A building toy needs a connector that joins three layers: one on its short side and two on its long side. A child pushes it in and pulls it out by hand, many times.

Measure from the plane between the short-side layer and the first long-side layer.
- Layers follow at 8 mm pitch. Each is 7.8 mm thick, with 0.1 mm free at each face.
- Holes are 4.9 mm across. Each mouth has a recess 0.8 mm deep, 5.9 mm wide at its floor and 6.2 mm at the face.
- The pin must not stand out beyond the outer faces, at 7.9 mm and 15.9 mm.
- It goes in with less than 25 N and stays in against 8 N.
- It should not turn freely.
- Side load is 7 N, when a motor held by two such joints stalls.
- 250,000 a year.

Repeated snapping calls for a springy, slippery plastic, so the pin is moulded in acetal.

It is a tube 4.8 mm across with a 2.9 mm bore that widens toward each end for draft. A slot 1.2 mm wide and 6.2 mm long splits each end into two prongs. Each prong carries a lip, 5.25 mm across the pair, which closes to pass the 4.9 mm hole and opens in the far recess. The lip's back slopes at 45° and its nose at about 33°, so it goes in more easily than a plain step and still comes out. I expect about 18 N in and 11 N out, to be tested.

A collar 5.8 mm wide and 1.4 mm thick sits in the two facing recesses and sets the depth. Small ribs, 4.96 mm across, rub in every layer and stop free turning.

The ends stop at 7.9 and 15.9 mm, flush with the layers. A 0.4 mm flat on the collar keeps the gate's mark inside the recess.

The model, in build123d:

```python
"""Long pin."""

import math
from build123d import *

PITCH = 8
LONG_DRAFT = 0.6
PIN_D, SMOOTH_D, PIN_BORE, PIN_REACH = 4.8, 4.7, 2.9, 7.9
COLLAR_D, COLLAR_H, GATE_SINK = 5.8, 0.7, 0.4
LIP_D = 5.25
LIP_NOSE = 0.35
LIP_LAND = 0.05
LIP_ARC = 50
PIN_SLOT, PIN_SLOT_L = 1.2, 6.2
RIB_W, RIB_D, RIB_FROM, RIB_TO = 0.6, 4.96, 4, 6.5
BOTTOM = (Align.CENTER, Align.CENTER, Align.MIN)


def tan(degrees):
    return math.tan(math.radians(degrees))


def block(x, y, z, mode=Mode.ADD):
    """A box between two x, two y and two z."""
    with Locations((sum(x) / 2, sum(y) / 2, sum(z) / 2)):
        Box(abs(x[1] - x[0]), abs(y[1] - y[0]), abs(z[1] - z[0]), mode=mode)


def outline(points, plane=Plane.XY):
    """A face through corner points, which looks along the plane's normal."""
    turn = sum(a[0] * b[1] - a[1] * b[0] for a, b in zip(points, points[1:] + points[:1]))
    with BuildSketch(plane) as face:
        Polygon(*(points if turn > 0 else points[::-1]), align=None)
    return face.sketch


def pin_leg(layers=1, friction=True):
    """A pin from the middle of its collar up through so many beams: hollow, slotted, with two snap lips."""
    tip, r = PIN_REACH + (layers - 1) * PITCH, (PIN_D if friction else SMOOTH_D) / 2
    crest = tip - LIP_NOSE - LIP_LAND
    foot = crest - (LIP_D / 2 - r)
    lip = [(r - 0.3, foot), (r, foot), (LIP_D / 2, crest), (LIP_D / 2, tip - LIP_NOSE), (r, tip), (r - 0.3, tip)]
    with BuildPart() as leg:
        Cylinder(COLLAR_D / 2, COLLAR_H, align=BOTTOM)
        Cylinder(r, tip, align=BOTTOM)
        for side in (0, 180):
            revolve(outline(lip, Plane.XZ.rotated((0, 0, side - LIP_ARC / 2))), Axis.Z, LIP_ARC)
        if friction:
            with BuildSketch(*[Plane.XY.offset(k * PITCH + RIB_FROM) for k in range(layers)]):
                Circle(RIB_D / 2)
                Rectangle(2 * RIB_D, RIB_W, mode=Mode.INTERSECT)
            extrude(amount=RIB_TO - RIB_FROM)
        Cone(PIN_BORE / 2, PIN_BORE / 2 + tip * tan(LONG_DRAFT), tip, align=BOTTOM, mode=Mode.SUBTRACT)
        with BuildSketch(Plane.XZ):
            with Locations((0, tip)):
                SlotOverall(2 * PIN_SLOT_L, PIN_SLOT, rotation=90)
        extrude(amount=PITCH, both=True, mode=Mode.SUBTRACT)
    return leg.part


layers = 2
friction = True

upper, lower = pin_leg(layers, friction), pin_leg(1, friction)
with BuildPart() as part:
    add(upper)
    add(lower, rotation=(180, 0, 0))
    block((COLLAR_D / 2 - GATE_SINK, COLLAR_D), (-COLLAR_D, COLLAR_D), (-COLLAR_H, COLLAR_H), Mode.SUBTRACT)  # flat for the gate's mark

result = part.part
```
